Under each 30° flank of a slide's V-shaped keel lies a wear plate, and this is that plate; 1,000 are needed a year. Its seat is a steel pocket 25.5 mm wide. From the datum, a point on the pocket's centre line, it runs 82 mm forwards and 74 mm rearwards, with 8.5 mm corner radii and M6 threads 50 mm either side. The keel's hardened face is 103 mm long, runs 10 mm above the seat, travels 50 mm and presses with up to 29 kN. There is metal dust, and no regular greasing.

With 29 kN and no regular grease, I choose phosphor bronze with graphite in the running face. The plate is milled from flat to 147 × 25 × 10 mm.

Eighteen blind holes, 8 mm across and 4 mm deep, take graphite plugs. They lie in three rows that overlap across the width, so the keel picks up graphite over most of its face. About 1,600 mm² of bronze stays in contact, and 29,000 / 1,600 gives 18 MPa.

Two M6 screws hold the plate. Their counterbores are 7 mm deep for 6 mm heads, which keeps the heads 1 mm below the keel. The corners are clipped by 8 mm to clear the pocket's radii at the rear end; clipping all four lets the plate go in either way round.

CAD program (OpenSCAD, mm):

```openscad
// Sliding plate.

$fn = 96;

CLEAR_6 = 6.6;
CBORE_6 = 11;
small_edge = 0.5;
plate_l = 147;
plate_w = 25;
plate_t = 10;
plate_clip = 8;
plate_screw_x = [-50, 50];
plate_cbore = 7;
plate_plug_d = 8;
plug_h = 4;
plate_plugs = concat(
    [for (y = [-6.5, 6.5], x = [-60:20:60]) [x, y]],
    [for (x = [-30:20:30]) [x, 0]]
);
eps = 0.01;

module plate_outline() {
    x = plate_l / 2;
    y = plate_w / 2;
    polygon([
        [x, y - plate_clip], [x - plate_clip, y],
        [-x + plate_clip, y], [-x, y - plate_clip],
        [-x, -y + plate_clip], [-x + plate_clip, -y],
        [x - plate_clip, -y], [x, -y + plate_clip]
    ]);
}

module plate_body() {
    hull() {
        linear_extrude(plate_t)
            offset(delta = -small_edge)
                plate_outline();
        translate([0, 0, small_edge])
            linear_extrude(plate_t - 2 * small_edge)
                plate_outline();
    }
}

module screw_hole() {
    translate([0, 0, -eps])
        cylinder(d = CLEAR_6, h = plate_t + 2 * eps);
    translate([0, 0, plate_t - plate_cbore])
        cylinder(d = CBORE_6, h = plate_cbore + eps);
}

module plate() {
    difference() {
        plate_body();
        for (x = plate_screw_x)
            translate([x, 0, 0])
                screw_hole();
        for (p = plate_plugs)
            translate([p[0], p[1], plate_t - plug_h])
                cylinder(d = plate_plug_d, h = plug_h + eps);
    }
}

plate();
```
